The plug's socket and the shoulder of the wire coupling, at the back of a robot's wire feeder, need a shield against knocks and spatter from the side. It is held by two M5 screws, 12 mm apart along the wire, on the flat side of the feeder's plastic housing; from the point midway between them, the plug's socket ends 23 mm back and 20 mm up, with its axis 12 mm below the flat, and the coupling's shoulder lies 24 mm back at the screws' own height, 28 mm below the flat. A lower strip of the housing, 2 mm below the flat, slants away down and back and may be covered too. The robot moves this all day in a welding cell; yearly need 400.

Everything to be shielded lies below one flat side, so a flat plate that overhangs the housing's rear is enough; it needs no bend. It is laser-cut from 3.04 mm mild steel, which stands spatter and knocks better than the plastic behind it, and painted.

The rear edge slopes. Level with the plug it lies about 27 mm behind the middle of the screws, 3.6 mm past the socket's end. Level with the coupling it lies 31 mm behind, 7 mm past the shoulder. Lower down the plate widens over the housing's slanting strip, and clears it by the 2 mm step.

All four corners are rounded to 6 mm, so that hoses and hands don't catch on them. The two 5.5 mm holes leave 6.5 mm of steel between them, and together they keep the plate from turning when it is struck.

The part in CadQuery (millimetres):

```python
"""Inlet plate. It shields the feeder's plug and the wire conduit's coupling.

x runs forward along the wire and y up. The point midway between the screws is at (-20, 292), and z = 0 lies on the housing's flat side.
"""

import cadquery as cq

CLEARANCE = {3: 3.4, 4: 4.5, 5: 5.5, 6: 6.6, 8: 9, 10: 11, 16: 18}
THIN_SHEET = 3.04
WIRE_LINE = 292
INLET_SCREWS = [(-26, WIRE_LINE), (-14, WIRE_LINE)]
INLET_PLATE = [(-55, 246), (6, 257), (-19, 314), (-40, 314)]
CORNER_RADIUS = 6

plate = (
    cq.Workplane("XY")
    .polyline(INLET_PLATE)
    .close()
    .offset2D(CORNER_RADIUS, "arc")
    .extrude(THIN_SHEET)
)
screw_holes = (
    cq.Workplane("XY")
    .pushPoints(INLET_SCREWS)
    .circle(CLEARANCE[5] / 2)
    .extrude(THIN_SHEET)
)

result = plate.cut(screw_holes)
```
